Cover over a silencer clamp's cylinder and moving arms, to keep hands out from above and from the sides.

- Datum: the centre of the clamp on its beam's axis; x across, y along the beam, z up.
- Beam: 50 mm square, running on past the clamp toward -y; its other end, with its cap, is at y = 173.
- Cylinder top: z = 108. Arms reach y = ±162; pin heads reach x = -66.
- Arm pivots at z = 0, y = ±150, should be covered from the sides.
- A link runs diagonally along the left side, from (y, z) = (-150, 30) to (150, -30).
- M6 threaded spacers end at x = ±68, at (y, z) = (-95, -18) and (95, 8) on both sides.
- No load but knocks. Removed for service, upward.
- Needed: 60 a year.

Lifting off upward means a box open below. It is one blank of 1.5 mm DC01, laser-cut, with four flanges folded down and powder coated. The corners are relieved and left unwelded, which saves a seam at this volume.

The sides sit against the spacers, so the hood is 139 mm wide outside and clears the pin heads by 2 mm. Length is 346 mm, leaving 9.5 mm beyond the arms. The top's underside is 4.5 mm above the cylinder.

The sides are 150 mm deep and reach z = -36, past the pivots. The link's lower end still shows by 4 mm when the clamp is shut. The ends are only 62 mm deep and stop 27 mm above the beam.

Deep sides on a narrow top are awkward to fold: the ends go first, and the last side needs a gooseneck tool. Cut edges are broken by 0.3 mm.

CAD program (build123d, mm):

```python
"""Clamp hood. Its top is at z = 0 here, which is z = 114 from the clamp's datum."""

from collections import defaultdict
from math import radians, sin, tan
from build123d import *

SHEET_T = 1.5
HOOD_SCREWS = [(-95, -18), (95, 8)]
HOOD_W, HOOD_L, HOOD_TOP, HOOD_SIDE, HOOD_END = 139, 346, 114, 150, 62
CLEARANCE = {3: 3.4, 4: 4.5, 5: 5.5, 6: 6.6, 8: 9, 10: 11, 12: 13.5}
X, Y, Z = Vector(1, 0, 0), Vector(0, 1, 0), Vector(0, 0, 1)
CUT = Mode.SUBTRACT
EDGE_BREAK = 0.3  # on milled edges, and on the cut edges of pieces that are too large to tumble
HOLE_TABLE = []


def rect(u0, u1, v0, v1, radius=0):
    return [(u0, v0, radius), (u1, v0, radius), (u1, v1, radius), (u0, v1, radius)]


def above(level, points):
    """Points given by their height from the beam's axis, turned into heights from a level, here the hood's top."""
    return [(u, z - level, *rest) for u, z, *rest in points]


def outline(corners):
    """A sketch through corners (u, v) or (u, v, radius)."""
    points, turns = [Vector(c[0], c[1]) for c in corners], []
    for k, corner in enumerate(corners):
        here, radius = points[k], corner[2] if len(corner) > 2 else 0
        back, on = (points[k - 1] - here).normalized(), (points[(k + 1) % len(points)] - here).normalized()
        half = radians(back.get_angle(on)) / 2
        crown = here + (back + on).normalized() * (radius / sin(half) - radius) if radius else None
        turns.append((here + back * (radius / tan(half)), crown, here + on * (radius / tan(half))))
    edges = []
    for (start, crown, end), (following, _, _) in zip(turns, turns[1:] + turns[:1]):
        if crown is not None:
            edges.append(Edge.make_three_point_arc(start, crown, end))
        if (following - end).length > 1e-6:
            edges.append(Edge.make_line(end, following))
    return Face(Wire(edges))


def strip(path, thickness, radius):
    """Corners of a bent sheet's section; the metal lies to the left of the path, and radius is the inner one."""
    points, near, far = [Vector(*p) for p in path], [], []
    ways = [(b - a).normalized() for a, b in zip(points, points[1:])]
    for point, before, after in zip(points, ways[:1] + ways, ways + ways[-1:]):
        turn = before.cross(after).Z
        other = point + Z.cross(before + after) * (thickness / (1 + before.dot(after)))
        radii = (0, 0) if abs(turn) < 1e-9 else (radius + thickness, radius) if turn > 0 else (radius, radius + thickness)
        near.append((point.X, point.Y, radii[0]))
        far.append((other.X, other.Y, radii[1]))
    return near + far[::-1]


def on(axis, level, points=((0, 0),)):
    """Points of a face square to an axis: (y, z) for X, (x, z) for Y, (x, y) for Z."""
    return [Vector(level, u, v) if axis.X else Vector(u, level, v) if axis.Y else Vector(u, v, level) for u, v in points]


def prism(corners, axis, start, end, mode=Mode.ADD):
    """Extrudes a sketch along X, Y or Z."""
    plane = Plane.YZ if axis.X else Plane.XZ if axis.Y else Plane.XY
    extrude(Pos(axis * start) * (plane * outline(corners)), amount=end - start, dir=axis, mode=mode)


def seats(points, way):
    return [Location(Plane(origin=p, z_dir=way)) for p in points]


def bosses(diameter, points, way, length, mode=Mode.ADD):
    with Locations(*seats(points, way)):
        Cylinder(diameter / 2, length, align=(Align.CENTER, Align.CENTER, Align.MIN), mode=mode)


def holes(diameter, points, way, depth):
    HOLE_TABLE.extend((diameter, Vector(p), way, depth) for p in points)
    bosses(diameter, points, way, depth, CUT)


def break_sheet_edges(part, thickness):
    """Chamfers a sheet's cut outline on both sides."""
    normals = defaultdict(list)
    for face in part.faces():
        for edge in face.outer_wire().edges():
            normals[edge].append(face.normal_at(edge @ 0.5))
    sharp = [edge for edge, sides in normals.items() if sides[0].get_angle(sides[-1]) > 45]
    chamfer([edge for edge in sharp if abs(edge.length - thickness) > 0.001], EDGE_BREAK)


def folded_box(width, length, side, end):
    """A sheet with its top at z = 0 and four flanges folded down; the corners are relieved."""
    a, b, bend = width / 2, length / 2, 2 * SHEET_T
    prism(strip([(a, -side), (a, 0), (-a, 0), (-a, -side)], SHEET_T, SHEET_T), Y, bend + 0.5 - b, b - bend - 0.5)
    prism(strip([(b, -end), (b, 0), (-b, 0), (-b, -end)], SHEET_T, SHEET_T), X, bend + 0.5 - a, a - bend - 0.5)
    for s in (-1, 1):
        prism(rect(s * a, s * (a - SHEET_T), SHEET_T + 0.2 - b, b - SHEET_T - 0.2), Z, -side, -bend - 1)
        prism(rect(SHEET_T + 0.2 - a, a - SHEET_T - 0.2, s * b, s * (b - SHEET_T)), Z, -end, -bend - 1)


deburred = True

with BuildPart() as part:
    folded_box(HOOD_W, HOOD_L, HOOD_SIDE, HOOD_END)
    holes(CLEARANCE[6], on(X, -HOOD_W / 2, above(HOOD_TOP, HOOD_SCREWS)), X, HOOD_W)
    if deburred:
        break_sheet_edges(part, SHEET_T)

result = part.part
```
